A drone's height radar must look straight down from beside the tank's keel. Please design its carrier.

Measure from the radar's centre, x away from the keel. The radar is a box of 58 x 48 x 16 mm and 70 g. It hangs by its flat top, which has two M3 threads, 7 mm deep, at (±19, 0). Its support is a pair of upright M3 threaded posts at (-38, ±14), whose tops are level with the radar's top. The keel's wall rises at x = -55. Above, more than 40 mm are free, so screws can be reached from there. Nothing may cover the radar's underside. Landings reach 2.5 g, in spray and dust. The batch is 150 a year.

Post tops and radar top lie at one level, so a flat plate across them does the whole job, with all four screws put in from above. The radar hangs below it with a clear view down.

I rout it from 2.5 mm phenolic laminate. The radar's 70 g at 2.5 g is 1.7 N, 38 mm from the posts. On the section through the post holes that is under 2 MPa, so the thickness is set by handling and not by load. An M3 x 8 screw then reaches 5.5 mm into the radar's 7 mm of thread.

The plate is 72 x 50 mm with 4 mm corners. It runs from 6 mm behind the posts, 11 mm clear of the keel, to 1 mm short of the radar's far edge. The four holes are 3.4 mm. A slot of 32 x 4 mm lies between the radar's screws.

The model, in FreeCAD:

```python
"""Radar plate. The origin is on the drone's vertical axis, so the radar's centre is at (RADAR_X, RADAR_Y); z = 0 is the plate's underside."""

import FreeCAD as App
import Part
from FreeCAD import Vector

PLATE = 2.5
CLEAR = {2.5: 2.9, 3: 3.4, 4: 4.5, 5: 5.5}
RADAR_X = 86
RADAR_Y = -106
RADAR_POST_X = 48
RADAR_POSTS = 14
RADAR_SCREWS = 19
RADAR_POST_HOLES = [(RADAR_POST_X, RADAR_Y + y) for y in (-RADAR_POSTS, RADAR_POSTS)]
RADAR_HOLES = [(RADAR_X + x, RADAR_Y) for x in (-RADAR_SCREWS, RADAR_SCREWS)]


def slot(x, y, length, width, height):
    """A slot along y, centred on (x, y), with its overall length."""
    r = width / 2
    h = length / 2 - r
    a, b = Vector(x + r, y - h, 0), Vector(x + r, y + h, 0)
    c, d = Vector(x - r, y + h, 0), Vector(x - r, y - h, 0)
    wire = Part.Wire([
        Part.LineSegment(a, b).toShape(),
        Part.Arc(b, Vector(x, y + h + r, 0), c).toShape(),
        Part.LineSegment(c, d).toShape(),
        Part.Arc(d, Vector(x, y - h - r, 0), a).toShape(),
    ])
    return Part.Face(wire).extrude(Vector(0, 0, height))


plate = Part.makeBox(72, 50, PLATE, Vector(RADAR_X - 8 - 72 / 2, RADAR_Y - 50 / 2, 0))
plate = plate.makeFillet(4, [e for e in plate.Edges if e.BoundBox.ZLength > PLATE / 2])

cuts = [Part.makeCylinder(CLEAR[3] / 2, PLATE, Vector(x, y, 0)) for x, y in RADAR_POST_HOLES + RADAR_HOLES]
cuts.append(slot(RADAR_X + 10, RADAR_Y, 32, 4, PLATE))
plate = plate.cut(cuts)

result = plate
Part.show(result)
```
